A gas valve with its igniter has to hang between two upright sheets whose inner faces are 107.4 mm apart. The datum is the valve's axis on the front face of its cap. A 12 mm hub stands forward there, and two M4 screws, 15 mm to either side, clamp cap and valve. The sheets have M4 holes 13 mm behind the datum, 8 mm below and 34 mm above the axis. A spark switch needs M4 holes 11 mm either side of centre, 24 mm below the axis, and a spark module the same 52 mm below. A push of 150 N on the knob arrives at the two valve screws, and the spark's current returns through this part to the module's flange. Sheltered, but outdoors; 20,000 a year.

Push and current settle the material. Paint would block the spark's return, so I use galvanised DX51D sheet, which resists rust and conducts as it is.

The shape is a U: a web across the front of the cap and a flange back along each upright sheet. At 2 mm thick and 66 mm high, the web takes 75 N at each valve screw. That is 75 × 38 mm = 2.8 N·m, or about 80 MPa at the hub's hole, ignoring the tongue below. The flanges are 107.4 mm apart outside, so they fill the gap. The web reaches 12 mm past the side screws above and below.

A tongue 40 mm wide runs down to 60 mm below the axis and carries switch and module, so they go in with the valve as one unit. The hub's hole is 12.2 mm and centres the valve; the screw holes are 4.5 mm. A progressive die pierces it and makes both bends.

The model, in CadQuery:

```python
"""Valve bracket. The origin is on the valve's axis, 12 mm behind the front face of its cap; Y is up, Z toward the knob."""

import cadquery as cq

CLEAR_M4 = 4.5
NOTCH = 110
CONTROL_W = NOTCH - 0.6  # over the outer faces of the two upright sheets, each CONTROL_T thick
CONTROL_T = 1
MOUNT_T = 2
MOUNT_SCREWS = (-8, 34)
MOUNT_Z = -1
SWITCH_SCREW = (11, -24)
MODULE_SCREW = (11, -52)
TONGUE_W = 40
EAR_X = 15
CAP_H = 12
HUB_D = 12

MOUNT_HOLES = [(y, MOUNT_Z) for y in MOUNT_SCREWS]
CAP_HOLES = [(hand * x, y) for x, y in ((EAR_X, 0), SWITCH_SCREW, MODULE_SCREW) for hand in (-1, 1)]

width = CONTROL_W - 2 * CONTROL_T
foot = (0, sum(MOUNT_SCREWS) / 2, MOUNT_Z - 8)
inside_h = CAP_H - foot[2]

inside = (
    cq.Workplane("XY", origin=foot)
    .box(width - 2 * MOUNT_T, 66, inside_h, centered=(True, True, False))
    .edges("|Y and >Z")
    .fillet(MOUNT_T)
)
tongue = (
    cq.Workplane("XY", origin=(0, (MODULE_SCREW[1] - 8) / 2, CAP_H))
    .box(TONGUE_W, 8 - MODULE_SCREW[1], MOUNT_T, centered=(True, True, False))
    .edges("|Z")
    .fillet(4)
)

bracket = (
    cq.Workplane("XY", origin=foot)
    .box(width, 66, inside_h + MOUNT_T, centered=(True, True, False))
    .edges("|Y and >Z")
    .fillet(2 * MOUNT_T)
    .cut(inside)
    .edges("|X")
    .edges("<Z")
    .fillet(4)
    .union(tongue)
)

result = (
    bracket
    .copyWorkplane(cq.Workplane("YZ", origin=(CONTROL_W / 2, 0, 0)))
    .pushPoints(MOUNT_HOLES)
    .hole(CLEAR_M4)
    .copyWorkplane(cq.Workplane("XY", origin=(0, 0, CAP_H + MOUNT_T)))
    .pushPoints([(0, 0)])
    .hole(HUB_D + 0.2)
    .pushPoints(CAP_HOLES)
    .hole(CLEAR_M4)
)
```
